One gear turns the camshaft of a mechanical music player and also carries the rollers that cock its two drumsticks. It sits on a 10 mm shaft with a flat 4 mm from the axis, 6 mm long and centred 8.5 mm to one side of the gear's mid-plane, and meets an unhardened C45 steel pinion of 12 teeth, module 1, shift +0.35, 10 mm wide, at 39 mm centres. Six roller posts with M5 studs 8 mm long stand at 24 mm radius, evenly spaced and on alternate faces, the first 2 degrees from the flat's direction and on the face away from the flat; each is pushed with about 6 N some 17 mm from the face, and the shaft carries 0.55 N m, 1.2 at a stall. Plan for 1,500 a year.

The centres leave 66 teeth, with a shift of -0.35 to match the pinion. At a stall the tooth force is 1.2 N m / 33 mm = 36 N, which is light for steel teeth 8 mm wide.

The posts decide the material. Each one pulls on its thread with 6 N x 17 mm, millions of times, and a plastic gear would let the studs work loose. In steel, 8 mm of width takes the whole stud. The holes are tapped right through, so a post can stand on either face, and 4.9 mm of metal remains between hole and tooth root.

A hub 20 mm across and 9 mm long on one face holds an M4 set screw, which bears on the shaft's flat. The post nearly in line with that screw stands on the other face, so a key can reach the screw.

Free-cutting steel suits the turning, hobbing and seven tapped holes. The gear is blackened, not painted, because paint would spoil the teeth.

The model, in CadQuery:

```python
"""Main gear."""

import math
import cadquery as cq

NEAR, FAR = -1, 1
SLOW_MODULE = 1
MAIN_TEETH = 66
SHIFT, BACKLASH = 0.35, 0.1
MAIN_W = 8
MAIN_HUB_D = 20
MAIN_HUB_L = 9
STUD_R = 24
STUDS = 6
STUD_PHASE = 35
SHAFT_D = 10
NOSE = {NEAR: -87, FAR: 93}


def sin(a):
    return math.sin(math.radians(a))


def cos(a):
    return math.cos(math.radians(a))


def tan(a):
    return math.tan(math.radians(a))


def polar(p, r, a):
    return p[0] + r * cos(a), p[1] + r * sin(a)


MAIN_TURN = NOSE[NEAR]
STUD_HOLES = [polar((0, 0), STUD_R, STUD_PHASE - MAIN_TURN + k * 360 / STUDS) for k in range(STUDS)]


def gear_outline(module, teeth, shift):
    """Involute teeth of 20 degrees, the first on +x."""
    pitch = module * teeth / 2
    base, root, tip = pitch * cos(20), pitch + module * (shift - 1.25), pitch + module * (shift + 1)
    involute = lambda r: math.sqrt((r / base) ** 2 - 1) - math.acos(base / r)
    half = lambda r: math.degrees((module * (math.pi / 2 + 2 * shift * tan(20)) - BACKLASH) / (2 * pitch) + involute(pitch) - involute(r))
    radii = [root + (tip - root) * f for f in (0, 0.15, 0.4, 0.7, 1)]
    outline = cq.Workplane("XY").moveTo(*polar((0, 0), root, -half(root)))
    for k in range(teeth):
        a = k * 360 / teeth
        spot = lambda r, turn: polar((0, 0), r, a + turn)
        outline = (
            outline
            .spline([spot(r, -half(r)) for r in radii[1:]], includeCurrent=True)
            .threePointArc(spot(tip, 0), spot(tip, half(tip)))
            .spline([spot(r, half(r)) for r in radii[-2::-1]], includeCurrent=True)
            .threePointArc(spot(root, 180 / teeth), spot(root, 360 / teeth - half(root)))
        )
    return outline.close()


GEAR_SCREW_Z = MAIN_W / 2 + MAIN_HUB_L / 2

hub = (
    cq.Workplane("XY")
    .circle(MAIN_HUB_D / 2)
    .extrude(MAIN_W / 2 + MAIN_HUB_L)
    .faces(">Z")
    .edges()
    .chamfer(0.5)
)
screw_hole = cq.Workplane("YZ", origin=(0, 0, GEAR_SCREW_Z)).circle(4 / 2).extrude(MAIN_HUB_D)

gear = (
    gear_outline(SLOW_MODULE, MAIN_TEETH, -SHIFT)
    .extrude(MAIN_W / 2)
    .faces("<Z")
    .wires()
    .toPending()
    .extrude(-MAIN_W / 2)
    .union(hub)
    .faces(">Z")
    .workplane(origin=(0, 0, 0))
    .hole(SHAFT_D)
    .pushPoints(STUD_HOLES)
    .hole(5)
    .cut(screw_hole)
)

result = gear
```
